In the tail of an electric minibus, a shelf of power electronics rests on two parallel cross members. Design the cross member.

- It spans between the inner faces of two steel side rails, 1,992 mm apart. The rails' tops are 1,205 mm above the road and their faces are 60 mm high.
- The shelf lies on it at that same 1,205 mm.
- Two air tanks pass below, with their tops at 1,156 mm. The middle of each is 216 mm in from a rail's inner face.
- Shelf and equipment weigh 105 kg, shared equally by both members. The heaviest box stands near mid-span. Allow 3 g for rough roads.
- The side rails are weldable structural steel, painted after welding.
- Dry bay, some road dust.
- 100 a year.

The tanks leave 1,205 - 1,156 = 49 mm of height, so the member has to be shallow. I take 40 x 40 x 5 square tube in S355, which leaves 9 mm over the tanks.

For strength I put the whole share at mid-span. 520 N x 1.992 m / 4 = 259 N m, and 777 N m at 3 g. The section modulus is about 6.5 cm³ with its rounded corners, so the stress is 119 MPa, a third of the yield strength.

Under the same 3 g load, with its ends taken as free to turn, the member sags 9.4 mm in the middle. Over the tanks, 216 mm from the rails, it sags 3 mm, so 6 mm of the gap remains.

The ends are sawn square to 1,992 mm and welded to the rails' faces. The 40 mm end lies within the 60 mm face, with its top level with the rail's, so the shelf can rest on both. The rail's edge is rounded to 7.5 mm, which leaves a groove along the top of the joint: it is filled with weld and ground flush, so that the shelf lies flat. There are no holes or brackets: a saw cut is the only operation before welding.

CAD program (CadQuery, mm):

```python
"""Shelf bearer, drawn on end: z runs along it from one sawn end, and the origin is in the middle of its section."""

import cadquery as cq

CAGE_IN = 996
BOW = (40, 40, 5)
TUBE_CORNER = 1.5

w, h, wall = BOW
length = 2 * CAGE_IN
r = TUBE_CORNER * wall

outer = cq.Workplane("XY").rect(w, h).extrude(length).edges("|Z").fillet(r)
bore = (
    cq.Workplane("XY")
    .rect(w - 2 * wall, h - 2 * wall)
    .extrude(length)
    .edges("|Z")
    .fillet(r - wall)
)

result = outer.cut(bore)
```
